- Braces a crawler's track beam against the chassis wall, at mid-length of the track.
- Datum: the corner where the wall's outer face meets the level of the beam's top.
- The wall is 4 mm steel and rises from the datum. The beam's top lies from 50 to 140 mm outboard; it is flat as far as 130 mm, where the 10 mm radius of its outer edge begins.
- Above, the returning track starts 20 mm outboard, at a height of 168 mm. Its guide teeth hang to 144 mm between 75 and 115 mm outboard. Leave the track 25 mm to sag.
- Load: up to 380 N m that tips the beam about the wall, from the machine's weight and the side grip in a turn. Other braces share it, but this one should bear it alone.
- Stones and mud; 800 a year.

The tipping moment is greatest at the wall, so the plate is tallest there: 150 mm, falling to 72 mm at its outer end. It is flat 6 mm S235, laser cut and welded along both edges.

Alone under 380 N m, the section at the wall sees 380,000 / (6 × 150² / 6) = 17 MPa. At the beam's inner edge, 50 mm out, about 100 mm of depth remains; even the full moment would give only 38 MPa there.

The foot is 128 mm long, so it laps 78 mm of the beam's 90 mm top and stops 2 mm short of the rounded outer edge. A 4 mm fillet weld round its end runs 2 mm onto the curve, which has dropped only 0.2 mm there.

Under the guide teeth the plate is at most 91 mm high, 53 mm clear of them. The track's inner edge is closer, 28 mm above the steep part, and that is the room to sag. A 40 mm radius eases the change from the steep upper edge to the shallow one.

CAD program (CadQuery, mm):

```python
"""Tall gusset."""

import cadquery as cq

GUSSET_T = 6
GUSSET_REACH = 128
TALL_GUSSET_H = 150

outline = [(0, 0), (GUSSET_REACH, 0), (GUSSET_REACH, 72), (50, 100), (12, TALL_GUSSET_H), (0, TALL_GUSSET_H)]
t = GUSSET_T

result = (
    cq.Workplane("XZ")
    .polyline(outline)
    .close()
    .extrude(t / 2, both=True)
    .edges(cq.selectors.NearestToPointSelector((12, 0, TALL_GUSSET_H)))
    .fillet(6)
    .edges(cq.selectors.NearestToPointSelector((GUSSET_REACH, 0, 72)))
    .fillet(20)
    .edges(cq.selectors.NearestToPointSelector((50, 0, 100)))
    .fillet(40)
)
```
